Design the hand-tightened lock for a drone's folding mast. The mast's stem has an M8 × 1 thread that stands 7 mm above a base 12 mm square, its top 1 mm chamfered, and a 4 mm rod rises from the stem. The stem folds through a slot 8.1 mm wide, open at the base's top and rear. Screwed down on the base, the lock keeps the mast upright against 0.11 N m; backed off four turns, it must let the mast fold 90° to the rear without coming off. The hinge is 4 mm below the base's top and 10 mm above the deck. Folded, the mast lies level at that height, over a screw head 10 mm behind the hinge that stands 3.4 mm above the deck. Crews work it with cold fingers outdoors. Build rate: 300 a year.

A nut that stays on its thread cannot be lost in the grass, so the lock is one turned piece of 6061-T6.

Its flat underside is 12 mm across, as wide as the base. Behind the hinge it bears only on the walls beside the slot, where its rim crosses them 4.4 mm back: 0.11 N m at 4.4 mm is a lift of 25 N, which the thread holds easily. A nut more than 13 mm across would foul the screw head when folded. At 6 mm radius it lies 4 mm above the deck and passes the screw head by 0.6 mm.

The M8 × 1 thread is 8 mm deep, so it takes all 7 mm of the stem. Four turns lift the nut by 4 mm, to 8 mm from the hinge. The base's rear top edge, 6 mm behind the hinge and 4 mm above it, is 7.2 mm from it, so the nut swings past with 0.8 mm to spare. That keeps 2 mm of full thread engaged.

Fingers hold the 6 mm high collar. A smooth one would give cold or wet fingers nothing to grip, so its upper 5 mm has a straight knurl of 0.8 mm pitch, 0.3 mm deep; the lowest 1 mm stays plain for the rim that bears on the base. The knurl is cut and not rolled, so that the collar stays within 12 mm. Above it the body tapers from 11 to 6.5 mm over the next 11 mm, and a 4.3 mm bore slides along the rod.

CAD program (CadQuery, mm):

```python
"""Mast cone.  Screwed down on the base, it locks the mast upright."""

import math
import cadquery as cq

PITCH = {2: 0.4, 2.5: 0.45, 3: 0.5, 8: 1}  # M8 is the fine thread
DRILL_POINT = 118
MAST_BLOCK = 12
CONE_D, CONE_H, CONE_COLLAR = (11, 6.5), 17, 6
STEM_THREAD = 8
CONE_THREAD, CONE_BORE = 8, 4.3
KNURL_PITCH, KNURL_DEPTH, KNURL_L = 0.8, 0.3, 5  # cut, not rolled, so that the collar doesn't grow


def drill_depth(size, thread):
    """Full diameter of the tap drill runs three pitches past the thread."""
    return thread + 3 * PITCH[size]


def point_of(diameter):
    return diameter / 2 / math.tan(math.radians(DRILL_POINT / 2))


def tapped_hole(size, thread):
    """A blind thread below the workplane, with its tap drill and the drill's point."""
    core, depth = size - PITCH[size], drill_depth(size, thread)
    outline = [(0, 0), (size / 2, 0), (size / 2, -thread), (core / 2, -thread), (core / 2, -depth), (0, -depth - point_of(core))]
    return cq.Workplane("XZ").polyline(outline).close().revolve(360, (0, 0, 0), (0, 1, 0))


cone = (
    cq.Workplane("XZ")
    .polyline([(CONE_BORE / 2, 0), (MAST_BLOCK / 2, 0), (MAST_BLOCK / 2, CONE_COLLAR), (CONE_D[0] / 2, CONE_COLLAR),
               (CONE_D[1] / 2, CONE_H), (CONE_BORE / 2, CONE_H)])
    .close()
    .revolve(360, (0, 0, 0), (0, 1, 0))
    .cut(tapped_hole(STEM_THREAD, CONE_THREAD).rotate((0, 0, 0), (1, 0, 0), 180))
)

# The knurl's 90 degree grooves run out at the collar's top, and leave its bearing rim whole
knurl = (
    cq.Workplane("XY", origin=(0, 0, CONE_COLLAR))
    .polarArray(MAST_BLOCK / 2, 0, 360, round(math.pi * MAST_BLOCK / KNURL_PITCH))
    .polygon(4, 2 * KNURL_DEPTH)
    .extrude(-KNURL_L)
)

result = cone.cut(knurl)
```
